The exercise bike stands at the back on a cross member, which is yours. A single 50 mm steel leg comes down to its middle at 37.5° to the floor, with its end coped for a 50 mm round. The crossing of the two axes lies 55 mm above the floor.

Soft caps go on both ends and are the only things that may touch the ground. They stretch over a 50 mm round end, 36 mm deep, have a 32 mm outer radius and add 6.5 mm to each end. Over the caps the stance should be at least 440 mm, and no more than 600 mm.

With a 100 kg rider the leg presses down with about 830 N. Floors are indoor ones, not always flat. We need 30,000 a year.

The leg arrives at 55 mm, but a cap's centre rides at about 32 mm, so the foot must drop some 23 mm from middle to ends. A straight tube can't do that. I bend one 50 x 1.5 mm mild steel tube into a shallow arch, which also keeps the middle off an uneven floor.

The bend is 16° at 1,000 mm radius, with 102 mm left straight at each end. Each half falls 9.7 mm in the arc and 14.2 mm in the straight, 24 mm together. The straight ends give the caps a true seat and the bender something to hold.

The tube spans 480 mm, or about 495 mm over the caps. Half the load at 235 mm gives 415 N x 235 mm / 2,690 mm³ = 36 MPa, so the thin wall is ample. The 50 mm diameter suits both the caps and the leg's cope. The foot is welded to the leg and powder coated with it.

The model, in CadQuery:

```python
"""Rear foot. The origin is the centre of one end, and X runs along that end's straight.
So the foot is drawn tipped: it stands level when the far end is raised by 8 degrees."""

import math

import cadquery as cq

FOOT_TUBE = (50, 1.5)
ARCH_ANGLE = 8
END_LENGTH = 102
BEND_RADIUS = 1000

size = FOOT_TUBE
half = math.radians(ARCH_ANGLE)
bend = 2 * half

path = (
    cq.Workplane("XZ")
    .lineTo(END_LENGTH, 0)
    .threePointArc(
        (END_LENGTH + BEND_RADIUS * math.sin(half), -BEND_RADIUS * (1 - math.cos(half))),
        (END_LENGTH + BEND_RADIUS * math.sin(bend), -BEND_RADIUS * (1 - math.cos(bend))),
    )
    .line(END_LENGTH * math.cos(bend), -END_LENGTH * math.sin(bend))
)

result = (
    cq.Workplane("YZ")
    .circle(size[0] / 2)
    .circle(size[0] / 2 - size[1])
    .sweep(path)
)
```
